Under an android's cheek, a cord draws a small slider 5 mm along a straight line; the skin draws it back. Design the housing that guides it.

Datum: the skin's inner face at the middle of the housing; x along the pull, z outward.

- Slider: 6 mm long, 5.6 mm wide, reaching from z = −6.6 to −0.6. It runs on a pin of 1.5 × 16 mm at y = −1.1, z = −4.9.
- Cord: 0.45 mm, at y = 1.25, z = −4.9. It arrives from +x in a coil tube of 1.6 mm, which must be seated here.
- Pocket in the skull: 16.4 × 9.0 mm, floor at z = −6.6, with a 1.8 mm ledge under each end and open between.
- The domed skin slides over the top and must not catch.
- A stalled drive pulls with 51 N for a moment.
- One design for all four places; 120 a year.

The housing has to stop the slider at both ends, hold its pin and take the tube's thrust. A 16 mm frame with 2.5 mm end walls leaves a slot of 11 mm, which is the 6 mm slider plus its 5 mm of travel. The slot is 6 mm wide, so the slider has 0.2 mm on each side, and it is open below.

The pin lies in 1.55 mm holes through both ends and is as long as the frame, so the pocket shuts it in. The tube sits 1.6 mm deep in the +x end, and only a 0.8 mm hole goes on for the cord. At a stall the slider presses on that wall from inside while the tube pushes from outside, so little of the 51 N reaches the pocket. The tube's shoulder then sees about 34 MPa, the hardest-worked spot.

The top is arched to about 40 mm radius and drops 0.8 mm toward the ends, away from the skin. Tough resin, printed top up, gives the thin walls without tooling; the pin's holes are drilled.

The part in build123d (millimetres):

```python
"""Guide 5."""

import math
from build123d import *

TUBE = 1.6
CORD_HOLE = 0.8
GUIDE_GRIP = 1.6
SHOE_TRAVEL = 5
SHOE_LONG = 6
SHOE_WIDE = 5.6
GUIDE_END = 2.5
GUIDE_WIDE = 8.6
GUIDE_DEEP = 6.6
GUIDE_LONG = SHOE_TRAVEL + SHOE_LONG + 2 * GUIDE_END
RAIL_Y = -1.1
CORD_Y = 1.25
RAIL_Z = -4.9
RAIL_SEAT = 1.55
X, Y, Z = Vector(1, 0, 0), Vector(0, 1, 0), Vector(0, 0, 1)
CUT = Mode.SUBTRACT


def corners(size, at=(0, 0)):
    return [(at[0] + a * size[0] / 2, at[1] + b * size[1] / 2) for a, b in ((-1, -1), (1, -1), (1, 1), (-1, 1))]


def outline(points, radius=0, sharp=()):
    """A polygon with rounded corners, but for those listed as sharp."""
    face = Face(Wire.make_polygon(points))
    face = face if face.normal_at().Z > 0 else Face(Wire.make_polygon(points[::-1]))
    return face.fillet_2d(radius, [v for v in face.vertices() if all(math.dist((v.X, v.Y), p) > 0.01 for p in sharp)]) if radius else face


def disc(u, v, d):
    return Face(Wire.make_circle(d / 2, Plane((u, v, 0))))


def prism(face, axis, start, end, mode=Mode.ADD):
    """Extrudes a sketch along x (drawn in y, z), y (in x, z) or z (in x, y)."""
    plane, way = {"x": (Plane.YZ, X), "y": (Plane.XZ, Y), "z": (Plane.XY, Z)}[axis]
    return extrude(Pos(way * start) * (plane * face), end - start, dir=way, mode=mode)


def bosses(points, d, axis, start, end, mode=Mode.ADD):
    for point in points:
        prism(disc(*point, d), axis, start, end, mode)


def holes(points, d, axis, start, end):
    bosses(points, d, axis, start, end, CUT)


half = GUIDE_LONG / 2
with BuildPart() as part:
    with BuildSketch(Plane.XZ):
        with BuildLine():
            crown = ThreePointArc((-half, -0.9 - half ** 2 / 80), (0, -0.9), (half, -0.9 - half ** 2 / 80))
            Polyline(crown @ 0, (-half, -GUIDE_DEEP), (half, -GUIDE_DEEP), crown @ 1)
        make_face()
    extrude(amount=GUIDE_WIDE / 2, both=True)
    prism(outline(corners((2 * (half - GUIDE_END), SHOE_WIDE + 0.4))), "z", -GUIDE_DEEP, 0, CUT)
    holes([(RAIL_Y, RAIL_Z)], RAIL_SEAT, "x", -half, half)
    holes([(CORD_Y, RAIL_Z)], CORD_HOLE, "x", 0, half)
    holes([(CORD_Y, RAIL_Z)], TUBE + 0.1, "x", half - GUIDE_GRIP, half)  # the shoe is drawn toward this end, which seats the tube

result = part.part
```
